Seen from behind, the left half of a circulator's bath, at −10 to 150 °C, needs insulation that goes in from the side once the pipes are fitted, 2,000 a year. From the bench and the cabinet's centre, the tank is 134 × 246 mm outside with 41 mm corners, centred 26 mm ahead, its underside at 188 mm with a 13 mm edge radius; on the centre plane, 12 mm bushes and their tubes lead down from it 2 mm behind and 18 mm ahead, and an 8 mm drain pipe drops 76 mm behind, turns and runs back at 176 mm height into a 20 mm valve that starts 107 mm behind. The piece passes under a deck rim at 346 mm and behind a front frame that starts 138 mm ahead, meets the right half on the centre plane and a front piece 137 mm ahead, and stays within 86 mm to the side, 130 mm behind and above 167 mm. At 132.5 mm ahead, a lip of the side panel reaches in to 81.5 mm from the centre plane.

Fitted pipes decide the split: every recess opens on the centre plane, so the half slides in sideways and closes round bushes and pipe, and round the first 9 mm of the valve's length, but for its lowest 2 mm, which stand out below the foam. For the same reason it leaves its mould in one direction. Along that direction its faces run up to 84 mm deep, and rigid foam would stick to a mould with straight walls. So they have 1° of draft, taken off the foam: up to 1.5 mm a face outside, where the half narrows towards the side, and up to 1.2 mm a face inside, where it opens towards the centre plane. The rounded back needs none.

It is moulded in rigid polyisocyanurate foam, which suits 150 °C. The wall is 17 mm at the side, 18 mm at the back and 19 mm under the floor; at the rounded rear corner it thins to 8 mm, and below the drain pipe to 3 mm. With 0.03 W/(m·K), about 0.06 m² and 125 K to the room, the half loses about 0.03 × 0.06 × 125 / 0.017 = 13 W.

The inside follows the tank's outer shape, to be glued to it. The draft leaves a gap of up to 1.7 mm there, at the back's lower edge, which a silicone glue for 150 °C fills. The grooves are 14 mm for the bushes, 10 mm for the pipe and 22 mm for the valve, 1 mm clear all round; the valve's groove leans by 1°, which gives its end wall draft and leaves 0.8 mm at the valve's side.

Its top lies at 345 mm on the centre plane, 1 mm below the deck's rim, so that it can pass, and falls to 343.5 mm at the side. The front is cut flat to meet the front piece, whose own face stays square so that the half can slide past it; the same glue fills the wedge between them, up to 1.3 mm.

CAD program (FreeCAD, mm):

```python
"""Left insulation."""

import FreeCAD as App
import Part
from FreeCAD import Vector

T = 1
HALF_D = 160
FLANGE = 20
FRAME_Y = HALF_D - 2 * T
DECK_Z = 356
RIM = 10
TANK_W, TANK_L, TANK_Y, TANK_FLOOR = 132, 244, 26, 189
TANK_CORNER, PUNCH_R = 40, 12
FOAM_X, FOAM_BACK, FOAM_FRONT, FOAM_LOW = 84, -116, 156, 168
FOAM_SEAM, FOAM_TOP = FRAME_Y - FLANGE - 1, DECK_Z - RIM - 1  # the halves slide in behind the front frame and under the deck's rim
DRAFT = 0.0175  # a slope of 1°, as the mould opens along x
VALVE_Y = T - HALF_D
VALVE_Z = 176
VALVE_D = 20
VALVE_L = 52
VALVE_SOCKET = 5
DRAIN_Y = -76
DRAIN_BEND = 12
BIG_TUBE = 8
COIL_IN = -2
COIL_OUT = 18
X, Y, Z = Vector(1, 0, 0), Vector(0, 1, 0), Vector(0, 0, 1)
FLOOR_BUSH = [(6, -8), (6, 0), (5.2, 0), (5.2, T)]


def block(xs, ys, zs):
    """A box between two values on each axis."""
    return Part.makeBox(*(abs(b - a) for a, b in (xs, ys, zs)), Vector(min(xs), min(ys), min(zs)))


def upright(shape):
    """The shape's vertical edges."""
    return [e for e in shape.Edges if e.BoundBox.ZLength > 1]


def tank_form(grow):
    """The shape inside the tank (grow 0) or inside its outer skin (grow T), with draft on its floor and back."""
    w, l, low = TANK_W / 2 + grow, TANK_L / 2 + grow, TANK_FLOOR - grow
    form = block((-w, w), (TANK_Y - l, TANK_Y + l + 0.3), (low, low + DECK_Z - TANK_FLOOR))  # 0.3 keeps the slant off the tank's front corner
    form = form.makeFillet(TANK_CORNER + grow, upright(form))
    floor_edges = [e for e in form.Edges if e.CenterOfMass.z < low + 0.01]
    form = form.makeFillet(PUNCH_R + grow, floor_edges)
    shift = -DRAFT * w  # the slant starts at the tank's side: floor and back move outward towards the centre plane
    return form.transformGeometry(App.Matrix(1, 0, 0, 0, -DRAFT, 1, 0, shift, -DRAFT, 0, 1, shift, 0, 0, 0, 1))


def drain_form(d):
    """The drain pipe as solid pieces: down from the tank, round the bend, and back to the valve."""
    bend_top = Vector(0, DRAIN_Y, VALVE_Z + DRAIN_BEND)
    bend_end = Vector(0, DRAIN_Y - DRAIN_BEND, VALVE_Z)
    down = Part.makeCylinder(d / 2, TANK_FLOOR - bend_top.z, bend_top, Z)
    disc = Part.Face(Part.Wire(Part.makeCircle(d / 2, bend_top, Z)))
    bend = disc.revolve(Vector(0, bend_end.y, bend_top.z), -X, 90)
    back = Part.makeCylinder(d / 2, bend_end.y - (VALVE_Y + VALVE_L - VALVE_SOCKET), bend_end, -Y)
    return [down, bend, back]


TAILS = [(0, COIL_IN), (0, COIL_OUT)]

# The outside of the left half, with some to spare where the drafted faces will trim it
foam = block((-FOAM_X, 1), (FOAM_BACK, FOAM_FRONT), (FOAM_LOW - 1, FOAM_TOP + 1))
for end, r in ((FOAM_BACK, FOAM_X - 1), (FOAM_FRONT, 50)):
    corner = [e for e in upright(foam)
              if abs(e.CenterOfMass.x + FOAM_X) < 0.01 and abs(e.CenterOfMass.y - end) < 0.01]
    foam = foam.makeFillet(r, corner)
reach = FOAM_X + 1
taper = DRAFT * reach
mould = Part.makeWedge(FOAM_BACK - 1, 0, FOAM_LOW, FOAM_LOW + taper, FOAM_BACK - 1,
                       FOAM_SEAM, reach, FOAM_TOP, FOAM_TOP - taper, FOAM_SEAM - taper)
mould.rotate(Vector(0, 0, 0), Z, 90)  # top, bottom and front now close in towards the side
foam = foam.common(mould)

foam = foam.cut(tank_form(T))
for x, y in TAILS:
    foam = foam.cut(Part.makeCylinder(FLOOR_BUSH[0][0] + 1, TANK_FLOOR - FOAM_LOW + 1, Vector(x, y, FOAM_LOW - 1)))
for piece in drain_form(BIG_TUBE + 2):
    foam = foam.cut(piece)
# The valve's groove leans, so that its end wall has draft too
foam = foam.cut(Part.makeCylinder(VALVE_D / 2 + 1, VALVE_L + 2, Vector(DRAFT * (VALVE_L + 2), VALVE_Y, VALVE_Z), Vector(-DRAFT, 1, 0)))

result = foam.removeSplitter()
Part.show(result)
```
